Rear wheel of a push-along toy car, without its silver hub. Datum in mm: wheel axis, with z 0 at the hub's outer face and z outward.

- The axle stands 19 above the floor.
- It turns on a fixed steel pin 2.5 across. The pin's head, 4 across, bears at z −4.7; the leg's boss, 6 across, ends at z −13.3.
- The hub is 29 across and its skirt sits at z −4. Four hooks on it, 4 wide, pass inward and catch at z −8.75, with barbs standing out 0.55.
- Leg parts start at z −19.6. The wheel arch leaves a radius of 19.8.
- Loads: up to 67 N from the floor, and 70 N pulled along the axle, ten seconds each.
- About 500 rpm at a brisk push; no grease.
- Two per toy, 200,000 a year.

Tread, web and bearing are one moulding in black PP. It runs on steel without grease and gives a little when the hub's hooks snap in.

The outside is 38 mm across and 20 mm wide. Draft makes the inner edge the largest, so the floor's push acts there, 6 mm inboard of the bearing. The bearing is therefore 8 mm long. Its inner end takes 67 × 14 / 8 = 117 N; if a third of its length bears, that is about 18 MPa, for ten seconds only. The bore is about 2.8 mm, and the bearing leaves 0.6 mm of end play between head and boss.

A solid wheel would sink and cool slowly, so the tread is about 1.7 mm thick and eight ribs tie it to the bearing. The web, 1.9 mm thick, seats the hub at z −4. Four windows in it pass the hooks, which catch behind a ledge at z −8.5.

The model, in FreeCAD:

```python
"""Rear tyre."""

import math
import FreeCAD as App
import Part
from FreeCAD import Vector

WALL = 1.6
RIB_DRAFT = 0.6
RIB = 1.2
PIN_HEAD_D = 4
FREE_D = 2.8
REAR_WHEEL = (38, 29)
TYRE_W = 20
TYRE_PROUD = 1
TYRE_EDGE_R = 1.6
TREAD_T = 1.9
HUB_DEEP = 4
HUB_PLAY = 0.12
HOOKS = 4
HOOK_W = 4
LEDGE = 8.5
HOOK_WINDOW = 3.6
BEARING_FROM = 5
BEARING_TO = 13
BEARING_D = 5.8
TYRE_RIBS, TYRE_RIB_END = 8, 12.5

ORIGIN = Vector(0, 0, 0)
AXIS = Vector(0, 0, 1)


def tan(degrees):
    return math.tan(math.radians(degrees))


def outline(corners):
    """The face inside these (x, z) corners, rounded where a corner has a radius."""
    points = [Vector(c[0], 0, c[1]) for c in corners]
    edges, ends = [], []
    for i, corner in enumerate(corners):
        p = points[i]
        if len(corner) < 3:
            ends.append((p, p, None))
            continue
        radius = corner[2]
        before = (points[i - 1] - p).normalize()
        after = (points[(i + 1) % len(points)] - p).normalize()
        half = before.getAngle(after) / 2
        reach = radius / math.tan(half)
        middle = p + (before + after).normalize() * (radius / math.sin(half) - radius)
        ends.append((p + before * reach, p + after * reach, middle))
    for i, (start, end, middle) in enumerate(ends):
        if middle is not None:
            edges.append(Part.Arc(start, middle, end).toShape())
        edges.append(Part.LineSegment(end, ends[(i + 1) % len(ends)][0]).toShape())
    return Part.Face(Part.Wire(edges))


def rib_outline(x0, x1, width, z, inset=0):
    x0, x1, y = x0 + inset, x1 - inset, width / 2 - inset
    return Part.makePolygon([Vector(x0, -y, z), Vector(x1, -y, z), Vector(x1, y, z), Vector(x0, y, z), Vector(x0, -y, z)])


def tyre(d, hub_d):
    r, seat, inner = d / 2, hub_d / 2 + HUB_PLAY, TYRE_PROUD - TYRE_W
    lean, web, wall = TYRE_W * tan(RIB_DRAFT), -HUB_DEEP - TREAD_T, TYRE_PROUD - TREAD_T - 1
    section = [(r, inner, 0.5), (r - lean, TYRE_PROUD, TYRE_EDGE_R), (seat + 0.55, TYRE_PROUD, 1), (seat + 0.05, -0.2), (seat, -HUB_DEEP),
               (PIN_HEAD_D / 2 + 0.6, -HUB_DEEP), (PIN_HEAD_D / 2 + 0.5, -BEARING_FROM), (FREE_D / 2 - 0.03, -BEARING_FROM), (FREE_D / 2 + 0.05, -BEARING_TO),
               (BEARING_D / 2, -BEARING_TO), (BEARING_D / 2 + 0.1, web - 1.2), (BEARING_D / 2 + 1.3, web), (seat, web), (seat + 0.04, -LEDGE),
               (seat + RIB - 0.05, -LEDGE), (seat + RIB + 0.15, wall), (r - TREAD_T, wall), (r - TREAD_T + lean, inner, 0.4)]

    # ribs tie the bearing to the tread
    start = BEARING_D / 2 - 0.6
    end = start + r - BEARING_D / 2 - 0.3
    rib = Part.makeLoft([
        rib_outline(start, end, RIB + 0.1, -WALL),
        rib_outline(start, end, RIB + 0.1, -TYRE_RIB_END, (TYRE_RIB_END - WALL) * tan(RIB_DRAFT)),
    ], True, True)
    rib = rib.cut(Part.makeCylinder(seat + RIB / 2, TYRE_W, Vector(0, 0, web + TREAD_T / 4)))
    ribs = [rib.rotated(ORIGIN, AXIS, (i + 0.5) * 360 / TYRE_RIBS) for i in range(TYRE_RIBS)]
    wheel = outline(section).revolve(ORIGIN, AXIS, 360)
    wheel = wheel.multiFuse(ribs).removeSplitter()

    # windows for the hub's hooks
    width = HOOK_W + 0.6
    window = Part.makeBox(2 * HOOK_WINDOW, width, TREAD_T, Vector(seat - HOOK_WINDOW, -width / 2, web))
    disc = Part.makeCylinder(seat, TREAD_T, Vector(0, 0, web))
    for i in range(HOOKS):
        wheel = wheel.cut(window.rotated(ORIGIN, AXIS, (i + 0.5) * 360 / HOOKS).common(disc))
    return wheel.removeSplitter()


result = tyre(*REAR_WHEEL)
Part.show(result)
```
